We need the left aileron of a survey drone. It fills a notch in the wing's trailing edge, 801 mm long, and swings 20° up and down.

Datum: the hinge line, 1.4 mm under the upper surface, from the notch's inboard end. The wing is 19.6 mm thick there at the hinge and 15.2 mm at the outboard end. The trailing edge is 2.4 mm thick, 55.5 mm behind the hinge inboard and 42.5 mm outboard. The wing's closing wall stands almost upright at the hinge line.

The hinge is a folded cloth strip, 0.5 mm thick, with a 9 mm leg to be bonded down the aileron's front. A control horn with a foot 16 mm wide is bonded underneath, 14 to 38 mm behind the hinge and 239 mm from the inboard end. Air load in cruise is about 0.18 N m about the hinge; the servo can stall at 1.5 N m. Rain, −10 to 40 °C, 120 a year.

Driven at one point only, the aileron must stay straight over 799 mm. Solid spruce with its grain along the span does that, bonds well to cloth and horn, and is routed from a batten without a mould. It weighs roughly 140 g. Sealing and paint keep the rain out.

The hinge is at the top, so when the aileron goes down its lower front edge swings toward the wing. An upright front would jam after a few degrees. I lean it back by 30°, which leaves about 10° in hand at full throw. The same face takes the hinge strip's leg, and it starts about 1 mm behind the hinge line to make room for the fold.

The underside is one flat plane, because the wing's lower surface is nearly flat there. The batten can therefore lie on it while the top is cut, and the horn gets a flat seat. The top follows the wing's curve. Each end has 1 mm of clearance.

The model, in FreeCAD:

```python
"""Left aileron, lying on its flat underside: x runs toward the wing tip, y aft, z up.

x = 0 is its own inboard end, 1 mm outboard of the notch's end; the hinge line passes there at y = 0.8, z = 18.2.
"""

import math

import FreeCAD as App
import Part
from FreeCAD import Vector

GLUE = 0.1  # bond line
FAIRING_ROWS = [  # x, leading edge, trailing edge, half thickness above, below, droop of the trailing edge
    (0, -208, 372, 31.8, 50, -2), (40, -199, 360, 31.4, 50, -2), (75, -180, 318, 30.2, 50, -2), (95, -162, 272, 29, 46, -1),
    (108, -152, 243, 28.2, 38, 0), (118, -147, 229, 27.8, 31, 0), (128, -146, 224, 27.5, 27.5, 0)]
ROOT_X = FAIRING_ROWS[-1][0]
TIP_X = 1731
WING_ROWS = [(ROOT_X, *FAIRING_ROWS[-1][1:4]), (TIP_X, -23, 198, 16)]  # x, leading edge, trailing edge, half thickness
CAMBER = 0.53
EDGE = 1.2
AILERON_X, HINGE_Y, AILERON_GAP, BEVEL = 930, 155.5, 1, 30
TAPE_T = 0.5
TAPE_R = 0.5


def steps(first, last, count):
    return [first + (last - first) * k / count for k in range(count + 1)]


def between(rows, at):
    """The row at that station, on a fair curve through the given rows."""
    def slope(j, i):
        spans = [(rows[m + 1][0] - rows[m][0], rows[m + 1][i] - rows[m][i]) for m in (j - 1, j) if 0 <= m < len(rows) - 1]
        if spans[0][1] * spans[-1][1] <= 0:
            return 0
        return sum(rise / run ** 2 for run, rise in spans) / sum(1 / run for run, _ in spans)

    k = min(max(sum(r[0] <= at for r in rows) - 1, 0), len(rows) - 2)
    a, b = rows[k], rows[k + 1]
    h = b[0] - a[0]
    t = (at - a[0]) / h
    return [(1 + 2 * t) * (1 - t) ** 2 * a[i] + t * t * (3 - 2 * t) * b[i] + h * t * (1 - t) * ((1 - t) * slope(k, i) - t * slope(k + 1, i)) for i in range(1, len(a))]


def foil_point(u, side, lead, trail, half, camber, edge):
    """A point of a four-digit NACA section: at u of the chord, above (1) or below (-1)."""
    form = 10 * (0.2969 * u ** 0.5 - 0.126 * u - 0.3516 * u ** 2 + 0.2843 * u ** 3 - 0.1036 * u ** 4)
    mean = 1 - ((u - 0.4) / (0.4 if u < 0.4 else 0.6)) ** 2
    return lead + u * (trail - lead), half * (side * form + camber * mean) + side * edge * u


def wing_point(x, u, side):
    return Vector(x, *foil_point(u, side, *between(WING_ROWS, x), CAMBER, EDGE))


def chord_part(rows, x, y):
    lead, trail, _ = between(rows, x)
    return (y - lead) / (trail - lead)


AILERON_ENDS = (AILERON_X + AILERON_GAP, TIP_X - AILERON_GAP)
HINGE_ENDS = [wing_point(x, chord_part(WING_ROWS, x, HINGE_Y), 1) - Vector(0, 0, 1.4) for x in AILERON_ENDS]
AILERON_FEET = [wing_point(x, chord_part(WING_ROWS, x, HINGE_Y), -1) for x in AILERON_ENDS] + [wing_point(AILERON_ENDS[0], 1, -1)]
SPAN, CHORD = AILERON_FEET[1] - AILERON_FEET[0], AILERON_FEET[2] - AILERON_FEET[0]
AILERON = App.Placement(AILERON_FEET[0], App.Rotation(SPAN, CHORD, SPAN.cross(CHORD), "ZXY"))


def aileron_section(end):
    """The corners at one end of the left aileron, which lies on its flat underside: the foot and head of the bevel, three points of the top, the trailing edge."""
    x = AILERON_ENDS[end]
    local = AILERON.inverse().multVec
    axis = local(HINGE_ENDS[end])
    lean, reach = math.radians(BEVEL), TAPE_R + TAPE_T + GLUE
    head = (axis.y + reach * math.cos(lean), axis.z + reach * math.sin(lean))
    top = [local(wing_point(x, u, 1)) for u in steps(chord_part(WING_ROWS, x, HINGE_Y + 1), 1, 2)]
    corners = [(head[0] + head[1] * math.tan(lean), 0), head, (head[0], top[0].z), *[(p.y, p.z) for p in top[1:]], (top[2].y, 0)]
    return [Vector(x - AILERON_ENDS[0], y, z) for y, z in corners]


def make_aileron():
    sections = []
    for end in (0, 1):
        foot, head, *top, trail = aileron_section(end)
        lines = Part.makePolygon([top[2], trail, foot, head, top[0]])
        arc = Part.Arc(*top).toShape()
        sections.append(Part.Wire(lines.Edges + [arc]))
    return Part.makeLoft(sections, True, True)


result = make_aileron()
Part.show(result)
```
